A talking toy robot has to hear a child over its own gears and loudspeaker. This part holds the microphone in the front shell, seals it toward the inside and keeps vibration away from it.

Datum: the floor of the shell's pocket, measured to the rear. The pocket is round, 5.3 mm across at its floor and 5.4 mm at a depth of 2.3 mm. A sound passage 3.8 mm across opens in the middle of the floor.

The microphone is a can 4 mm across and 1.5 mm high, with its sound hole, 0.8 mm across, in the middle of its front. Two wires leave the back, which must stay open. The can's front should stand 0.8 mm off the floor.

Microphone and holder are pushed in by hand from behind, and nothing else retains them. 200,000 a year.

Sealing, damping and holding can all come from one soft ring, so the sleeve is silicone, compression moulded on a stepped core pin.

It grips by being a little too large outside and too small inside. The outside grows from 5.5 mm at the front to 5.7 at the rear, 0.2 to 0.3 mm over the pocket; the smaller end leads it in. The inside is 3.8 mm for the 4 mm can. No glue or clip is needed.

A lip 0.8 mm thick at the front sets the can's distance from the floor, and keeps the metal from touching the shell. The lip's opening is 2.8 mm, well clear of the sound hole, and its rim seals against the pocket's floor round the passage.

The sleeve is 2.3 mm long and ends flush with the can's back, so the solder pads and wires stay free.

The part in CadQuery (millimetres):

```python
"""Microphone sleeve."""

import cadquery as cq

GAP = 0.1  # the outside's radius is this much smaller at the front than at the rear
MIC_D = 4
MIC_H = 1.5
SLEEVE_D = 5.5
SLEEVE_LIP = 0.8
SLEEVE_PORT = 2.8
SLEEVE_GRIP = 0.2  # on the diameter, in its pocket and on the microphone

outer, inner = (SLEEVE_D + SLEEVE_GRIP) / 2, (MIC_D - SLEEVE_GRIP) / 2
sleeve = (
    cq.Workplane("XZ")
    .polyline(
        [
            (SLEEVE_PORT / 2, 0),
            (outer - GAP, 0),
            (outer, SLEEVE_LIP + MIC_H),
            (inner, SLEEVE_LIP + MIC_H),
            (inner, SLEEVE_LIP),
            (SLEEVE_PORT / 2, SLEEVE_LIP),
        ]
    )
    .close()
    .revolve(360, (0, 0, 0), (0, 1, 0))
)

result = sleeve
```
